Between a pool cleaner's body and each handle arm runs a pivot pin, and the space round it needs a spacer. Measure outward from the outside of the body's wall.

The pin is 15 mm thick up to 0.3 mm, where it steps down to a spigot that tapers from 10.35 to 10 mm. The arm's face is at 18.65 mm along its middle line, and falls away from there by 1.5° to both sides. A screw in the spigot's end pulls arm and pin together, and the spacer takes that clamping force. The pin passes through a lengthwise slot 15.3 mm high, in which it can be moved. Behind the slot lies a sliding lock that must not be pushed inward, neither by the pump's suction nor by someone leaning on the arm. Only a flange on the pin, at -5.7 mm, holds it from behind.

The spacer swings with the handle, 86° each way, wet and without grease. Lifting the machine puts 80 N on each arm. It is in plain view. We need 40,000 a year.

A plain 15 mm tube would slip through the 15.3 mm slot when the arm is pushed in, and the pin's flange would then move away from the lock and let it drop off its seat. So the body end flares to 18 mm, which overlaps the slot by 1.35 mm above and below. The flare keeps its full width for 1.5 mm and has run down to 15 mm after 3.5 mm.

The sleeve is 18.35 mm long at the arm's middle line, the distance from the pin's step to the arm, and starts 0.3 mm off the wall. It can therefore be clamped hard while the handle still swings freely.

Its bore follows the spigot's taper with 0.1 mm of play. At the arm that leaves a wall of 2.25 mm and 87 mm² of end face for the clamping force. A flat end would not use that face: the arm has fallen away by 0.19 mm at the sleeve's rim, and even once its ridge had bedded in by 0.05 mm, only about 17 mm² would bear, and the screw would slacken. So the end follows the arm's two slopes, and reaches 0.19 mm further out at the rim than at the middle line.

Such an end fits only if it is not turned on the spigot. The spigot has a flat, 4 mm from its axis, that keys it to the arm and begins 0.5 mm before the arm's face. A lip in the sleeve's bore, 0.4 mm thick, lies against this flat, so the sleeve goes on only the right way round. The lip stays 0.2 mm clear of the step where the flat begins, so that it doesn't hold the sleeve off the pin.
 Acetal slides wet on the wall without grease, and it can be moulded in its final colour. The outside tapers to 14.6 mm, which is draft.

CAD program (CadQuery, mm):

```python
"""Pivot sleeve. Clamped between pin and arm. Its flare stands just outside the slot, so that the pin's flange keeps the sliding lock from going inward. z points outward, and the outside of the body's wall is at z = 171."""

import cadquery as cq

SEAM = 0.3  # between the wall and the sleeve
RECESS_Y = 171
PIVOT_D = 15
SLEEVE_Y, SLEEVE_FLARE = RECESS_Y + SEAM, (18, 1.5, 3.5)  # outside the slot: the sleeve's face; its flare's diameter, land and length
BOW_HALF = [(189.7, -30, 0), (189.6, 85, 300), (183, 140, 40), (150, 160, 40), (119, 166, 6), (92, 213, 10), (91, 260, 0)]
SPIGOT_D = 10
ARM_Y, SPIGOT_ROOT = BOW_HALF[0][0] - 0.05, SPIGOT_D + 0.35  # where the sleeve meets the ridge of the arm's face; the drafted spigot at its root
ARM_FALL = 0.0262  # the arm's face falls away along x, by 1.5 degrees to both sides
SPIGOT_FLAT, LIP = 4, 0.3  # the flat's distance from the axis; how far the lip against it reaches in from the ridge


def turned(profile):
    """A solid of revolution about z through (radius, z)."""
    return cq.Workplane("XZ").polyline(profile).close().revolve(360, (0, 0, 0), (0, 1, 0))


def prism(profile, half):
    """A solid along y through (x, z), which reaches equally far to both sides."""
    return cq.Workplane("XZ").polyline(profile).close().extrude(half, both=True)


(flare, land, length), root = SLEEVE_FLARE, (SPIGOT_ROOT + 0.1) / 2
end, lip = ARM_Y + 0.2, SPIGOT_FLAT + 0.05  # the end before it is cut to the arm's slopes; the lip's face
sleeve = (
    turned([(root + 0.4, SLEEVE_Y), (flare / 2, SLEEVE_Y), (flare / 2 - 0.05, SLEEVE_Y + land), (PIVOT_D / 2, SLEEVE_Y + length), (PIVOT_D / 2 - 0.2, end),
            ((SPIGOT_D + 0.1) / 2, end), (root, SLEEVE_Y + 0.4)])
    .union(prism([(lip, ARM_Y - LIP), (6, ARM_Y - LIP), (6, end), (lip, end)], 3.3))  # lets the sleeve go on only one way round
    .cut(prism([(x, ARM_Y + abs(x) * ARM_FALL) for x in (-10, 0, 10)], 10))  # the arm's two slopes
)

result = sleeve
```
